The forehead of a police robot toy carries a raised blue crest, like a cap badge. Heights count from the base of the head, and depths forward from its vertical axis.

- The head is white ABS, 2 mm thick and nearly elliptical in plan. On its midline the front lies at 28.0 mm at height 37, 26.6 at 44.5, 23.8 at 51 and 19.8 at 56.5.
- Two holes of 2.7 mm go straight back through it on the midline, at heights 43 and 52. At least 5 mm behind the wall is free.
- A smoked visor fills the face below height 36.4, 0.2 mm under the head's surface. The crest's point should overlap it without touching.
- It must survive a 70 N pull, since a loose crest is a small part that a child could swallow.
- 100,000 a year are needed.

The crest must follow a curved forehead, sit straight and never come off. It is moulded in blue ABS, like the head, so that solvent cement can weld the two.

The back copies the head's surface right up to its top edge, with a 0.05 mm gap for cement. The flat trim behind it therefore stops 16 mm forward of the axis, inside the head. At 18 mm it would leave an open notch along the top edge, 0.7 mm wide in the middle and about 1.3 mm at the corners, where a fingernail could catch. Above the visor it covers roughly 300 mm², so 70 N means only about 0.2 MPa over a full bond. Two 2.6 mm pegs reach 3.8 mm below the head's surface, right through its wall. They set the angle while the cement dries and leave the worker nothing to align.

The shape runs from height 31.5 to 59 and is 17 mm wide near the top. It narrows to a blunt tip that overhangs the visor by about 5 mm. A flat ridge with sloping flanks stands 1 to 2.5 mm off the head: enough relief to catch the light, and thin enough to cool evenly by itself. Solid pegs would spoil that: at 2.6 mm they would be thicker than the 2.4 mm of crest in front of them, where about 60% of it is the usual limit, and sink marks would be likely to show on the ridge. So each peg is cored from its tip with a 1.2 mm hole, 3.8 mm deep, which leaves it a 0.7 mm wall, about 30% of the crest's thickness. Pegs, their cores, flanks and the two small dimples all face forward or back, so the mould opens straight.

The model, in build123d:

```python
"""Crest."""

import cmath
import math
from build123d import *

FRONT = (0, -1, 0)
BACK = (0, 1, 0)
OUTER = (1, 0, 0)
DRAFT, CORE_DRAFT, LEAD_IN = 1.0, 0.6, 0.3
BOND = 0.05
HEAD = [[(z, -w, w, -f, b, 2.2) for z, w, f, b in (
    (0.3, 11.5, 15, 11.5), (2.3, 14.2, 19.5, 13.8), (5, 16.7, 22.5, 16.5), (9, 19.1, 24.7, 19.5), (18, 22.6, 27, 24.5),
    (26, 24.4, 28, 27), (37, 25.6, 28, 28.5), (44.5, 25.7, 26.6, 28), (51, 23.8, 23.8, 25.5), (56.5, 20.2, 19.8, 21.5),
    (62, 14.2, 14, 15.4), (65.3, 7.6, 7.6, 8.2), (66.6, 1.6, 1.6, 1.6))]]
CREST = [(31.5, 3.6, 2.4, 29.1), (37.5, 7.1, 4.8, 30.2), (44.5, 7.9, 5.5, 29), (51.5, 8.5, 6, 25.8), (55.5, 7.6, 5.4, 22.8), (59, 6.2, 4.6, 19.2)]
CREST_PEGS = [(0, 43), (0, 52)]
PEG_D, PEG_CORE = 2.6, 1.2
CREST_DIMPLE = (1.7, 56)


def slope(degrees):
    return math.tan(math.radians(degrees))


def spot(side, u, v, h=0):
    """The point at u, v across the direction side, and h along it."""
    x, y, z = side
    return Vector(h * x, u, v) if x else Vector(u, h * y, v) if y else Vector(u, v, h * z)


def oblong(u, v, wide, high, r=0):
    return [(u + a * wide / 2, v + b * high / 2, r) for a, b in ((-1, -1), (1, -1), (1, 1), (-1, 1))]


def outline(corners, place, inset=0):
    """Edges through corners (u, v) or (u, v, radius), moved inward by inset; place(u, v) sets them in space."""
    points = [complex(*c[:2]) for c in corners]
    ways = [(b - a) / abs(b - a) for a, b in zip(points, points[1:] + points[:1])]
    turns = [cmath.phase(way / ways[k - 1]) for k, way in enumerate(ways)]
    sense = math.copysign(1, sum(turns))
    inward = [1j * way * cmath.rect(1, -turn / 2) for way, turn in zip(ways, turns)]
    points = [p + sense * n * inset / math.cos(turn / 2) for p, n, turn in zip(points, inward, turns)]
    reaches = [max(c[2] - inset * math.copysign(1, sense * turn), 0.2) * abs(math.tan(turn / 2)) if any(c[2:]) else 0 for c, turn in zip(corners, turns)]
    room = [0.97 * abs(p - points[k - 1]) / max(reaches[k] + reaches[k - 1], 1e-9) for k, p in enumerate(points)]  # two radii share an edge
    bends = []
    for k, p in enumerate(points):
        reach = reaches[k] * min(1, room[k], room[(k + 1) % len(points)])
        bends.append([place(q.real, q.imag) for q in (p - ways[k - 1] * reach, p + inward[k] * reach * math.tan(turns[k] / 4), p + ways[k] * reach)])
    edges = []
    for reach, bend, following in zip(reaches, bends, bends[1:] + bends[:1]):
        if reach:
            edges.append(Edge.make_three_point_arc(*bend))
        edges.append(Edge.make_line(bend[2], following[0]))
    return edges


def pad(side, corners, start, end, inset=0, edge=0, draft=DRAFT):
    """The outline drawn along side from start to end, narrowing by its draft, with a bevel of edge at the end."""
    bevel = end - math.copysign(edge, end - start)
    taper = abs(bevel - start) * slope(draft)
    levels = [(start, 0), (bevel, taper)] + [(end, taper + edge)] * bool(edge)
    rims = [outline(corners, lambda u, v: spot(side, u, v, h), inset + more) for h, more in levels]
    walls = [Face(Wire.make_polygon([a @ 0, a @ 1, b @ 1, b @ 0])) if a.geom_type == GeomType.LINE else Face.make_surface_from_curves(a, b)
             for low, high in zip(rims, rims[1:]) for a, b in zip(low, high)]
    return Solid(Shell([Face(Wire(rims[0])), *walls, Face(Wire(rims[-1]))]))


def turned(side, at, profile, inset=0):
    """The profile (radius, height) revolved about the axis along side through at."""
    section = Face(Wire(outline(profile, lambda r, h: spot(side, at[0] + r, at[1], h), inset)))
    return Solid.revolve(section, 360, Axis(spot(side, *at), side))


def rod(side, at, start, end, d, draft=CORE_DRAFT):
    """A round of diameter d at start, narrowing by its draft toward end; a negative draft widens it."""
    return turned(side, at, [(0, start), (d / 2, start), (d / 2 - abs(end - start) * slope(draft), end), (0, end)])


def peg(side, at, root, tip, d):
    """A short parallel pin with a lead-in at its tip."""
    lead = math.copysign(LEAD_IN, tip - root)
    return turned(side, at, [(0, root), (d / 2, root), (d / 2, tip - lead), (d / 2 - LEAD_IN, tip), (0, tip)])


def blend(run, count):
    """Rows at even steps on curves that pass through the given rows and never overshoot them."""
    steps = [math.hypot(b[0] - a[0], max(abs(v - u) for u, v in zip(a[1:5], b[1:5]))) for a, b in zip(run, run[1:])]
    rates = [[(v - u) / h for u, v in zip(a, b)] for a, b, h in zip(run, run[1:], steps)]
    slopes = [rates[0], *([2 * p * q / (p + q) if p * q > 0 else 0 for p, q in zip(a, b)] for a, b in zip(rates, rates[1:])), rates[-1]]
    rows = []
    for i in range(count):
        s, k = i * sum(steps) / (count - 1), 0
        while k < len(steps) - 1 and s > steps[k]:
            s, k = s - steps[k], k + 1
        t, h = s / steps[k], steps[k]
        rows.append([(1 + 2 * t) * (1 - t) ** 2 * a + t * (1 - t) ** 2 * h * p + t * t * (3 - 2 * t) * b + t * t * (t - 1) * h * q
                     for a, b, p, q in zip(run[k], run[k + 1], slopes[k], slopes[k + 1])])
    return rows


def sections(skin, inset):
    """The rows of each run, ready to loft, moved inward by inset square to the skin."""
    runs = [blend(run, 2 if len(run) == 2 else 2 * len(run)) for run in skin]
    low, high = skin[0][0][0], skin[-1][-1][0]
    fine = [blend(run, 20 * len(run)) for run in skin]

    def size(z, i, way):
        pairs = [(complex(a[0], way * a[i]), complex(b[0], way * b[i])) for run in fine for a, b in zip(run, run[1:])]
        line = [p - 1j * inset * (b - a) / abs(b - a) for a, b in pairs for p in (a, b)]
        line = [line[0] - 9, *line, line[-1] + 9]
        found = [a.imag + (b - a).imag * (z - a.real) / (b - a).real for a, b in zip(line, line[1:]) if a.real <= z < b.real]
        return way * (min if inset > 0 else max)(found)

    def moved(row):
        z = low + inset + (row[0] - low) * (high - low - 2 * inset) / (high - low)
        return [z, size(z, 1, -1), size(z, 2, 1), size(z, 3, -1), size(z, 4, 1), row[5]]
    return [[moved(row) if inset else row for row in run] for run in runs]


def contours(skin, side, inset=0, slant=0, draft=1.5 * DRAFT):
    """Run by run, the curves of a skin on that side of its seam, drafted toward that side; slant tilts its top along the seam."""
    runs = sections(skin, inset)
    low, high = runs[0][0][0], runs[-1][-1][0]

    def curve(z, x0, x1, y0, y1, n):
        (u0, u1), depth = ((y0, y1), x1 if side == OUTER else -x0) if side[0] else ((x0, x1), y1 if side == BACK else -y0)
        up, lean, step = (z - low) / (high - low), depth * slope(draft), math.pi / 16

        def at(across, out):
            u = (u0 + u1) / 2 + across * ((u1 - u0) / 2 - lean * out)
            return spot(side, u, z + up * u * slope(slant) - (2 * up - 1) * depth * out * slope(draft * 0.5), depth * out)
        rays = [(math.cos(k * step), math.sin(k * step) * (k < 16)) for k in range(17)]
        points = [at(*(t / (abs(c) ** n + s ** n) ** (1 / n) for t in (c, s))) for c, s in rays]
        return Edge.make_spline(points, [at(1, step) - at(1, 0), at(-1, 0) - at(-1, step)], parameters=list(range(17)), scale=False)
    return [[curve(*row) for row in run] for run in runs]


def chord(curve):
    return Edge.make_line(curve @ 0, curve @ 1)


def half(skin, side, inset=0, **form):
    """The solid on one side of a skin's seam."""
    curves = contours(skin, side, inset, **form)
    faces = [Shell.make_loft([Wire(c) for c in run], ruled=len(run) == 2).face() for run in curves]
    ends = [curves[0][0], curves[-1][-1]]
    seam = [e for face in faces for e in face.edges() if abs((e @ 0.5).dot(Vector(side))) < 1e-4]
    return Solid(Shell([*faces, *(Face(Wire([c, chord(c)])) for c in ends), Face(Wire(seam + [chord(c) for c in ends]))]))


def pair(*shapes):
    return [copy for shape in shapes for copy in (shape, shape.mirror(Plane.YZ))]


def cut(*tools):
    add(tools, mode=Mode.SUBTRACT)


def depth_at(room, side, at):
    """How far the room reaches along side."""
    return max(p.dot(Vector(side)) for p, _ in room.find_intersection_points(Axis(spot(side, at[0] + 0.1, at[1] + 0.1), side)))


with BuildPart() as crest:
    rims = [Wire.make_polygon([(-foot - 0.2, 9 - y, z), (-foot, 2.2 - y, z), (-ridge, -y, z), (ridge, -y, z), (foot, 2.2 - y, z), (foot + 0.2, 9 - y, z)])
            for z, foot, ridge, y in CREST]
    add([Solid.make_loft(rims[:2], ruled=True), Solid.make_loft(rims[1:4]), Solid.make_loft(rims[3:])])
    cut(half(HEAD, FRONT, -BOND), pad(FRONT, oblong(0, 50, 30, 40), 0, 16), *pair(rod(FRONT, CREST_DIMPLE, 21.4, 26, 1.2, -3)))
    pegs = [(at, depth_at(half(HEAD, FRONT), FRONT, at)) for at in CREST_PEGS]
    add([peg(FRONT, at, reach + 1, reach - 3.8, PEG_D) for at, reach in pegs])
    cut(*(rod(FRONT, at, reach - 4, reach, PEG_CORE) for at, reach in pegs))  # cored, so that the ridge doesn't sink

result = crest.part
```
